Under the hull of an underwater vehicle, a gripper and its camera hang between the middle and the rear frame. This part spans the two frames and carries them.

Positions are from the rear frame's inner face and the vehicle's centre line:
- The frames stand 245 mm apart. The rear one has a countersunk 6.6 mm hole on the centre line. Two 5 mm pins stand 10 mm out of the middle one, 56 mm apart, at the same height.
- The gripper's bracket hangs on two M4 screws from below, at 70 mm, 40 mm apart. The camera's holder hangs on two more, at 106 mm, 48 mm apart.
- The hull's underside is 14 mm above the height of the pins.
- Set down on a stone, the vehicle pushes the bracket up with 270 N.
- The part lies in fresh water at 4 to 30 °C, and should not add weight there.
- One a year is needed.

HDPE floats and does not corrode, and a flat bar is quickly routed from 12 mm sheet. The ends are then drilled in a jig.

The worst load is 270 N at the bracket, 70 mm from one end of a 245 mm span: 270 × 70 × 175 / 245 = 13.5 N·m. At that section two 4 mm holes leave 62 of the 70 mm width, so the stress is 13.5 N·m over 1,490 mm³, about 9 MPa, well below HDPE's yield of some 25.

The 70 mm width also leaves 4.5 mm outside each pin hole, and the 12 mm thickness keeps the top 8 mm clear of the hull. The pin holes are 11 deep for 10 mm of pin, so the bar seats on the frame and not on the pins. The M6 hole in the other end is 24 deep, because a thread in soft plastic needs length. The four M4 threads go right through.

The model, in build123d:

```python
"""Rear keel."""

from build123d import *

FRAME_T, BAY = 10, 255
RAIL_T, RAIL_L = 12, BAY - FRAME_T
KEEL_W = 70
RAIL_TAP, PIN_D, PIN_L = 22, 5, 30
KEEL_PIN_PITCH = 56
PIN_DEPTH = (PIN_L - FRAME_T) / 2 + 1
HOLDER_Y = 404
HOLDER_SCREW_X = 24
CLAW_Y = 464
CLAW_SCREW = (20, -24)
ON_FLOOR = (Align.CENTER, Align.CENTER, Align.MIN)
CLAW_HOLES = [(2 * BAY - CLAW_Y - CLAW_SCREW[1], side * CLAW_SCREW[0], 4) for side in (-1, 1)]
HOLDER_HOLES = [(2 * BAY - HOLDER_Y, side * HOLDER_SCREW_X, 4) for side in (-1, 1)]
width = KEEL_W
thickness = RAIL_T
pin_pitch = KEEL_PIN_PITCH
holes = CLAW_HOLES + HOLDER_HOLES

with BuildPart() as bar:
    Box(RAIL_L, width, thickness, align=(Align.MIN, Align.CENTER, Align.CENTER))
    for x, y, diameter in holes:
        with Locations((x, y)):
            Hole(diameter / 2)
    with Locations(Plane.YZ):
        Cylinder(6 / 2, RAIL_TAP + 2, align=ON_FLOOR, mode=Mode.SUBTRACT)
    with Locations(Plane.YZ.offset(RAIL_L)):
        with GridLocations(pin_pitch, 0, 2, 1):
            Hole(PIN_D / 2, PIN_DEPTH)

result = bar.part
```
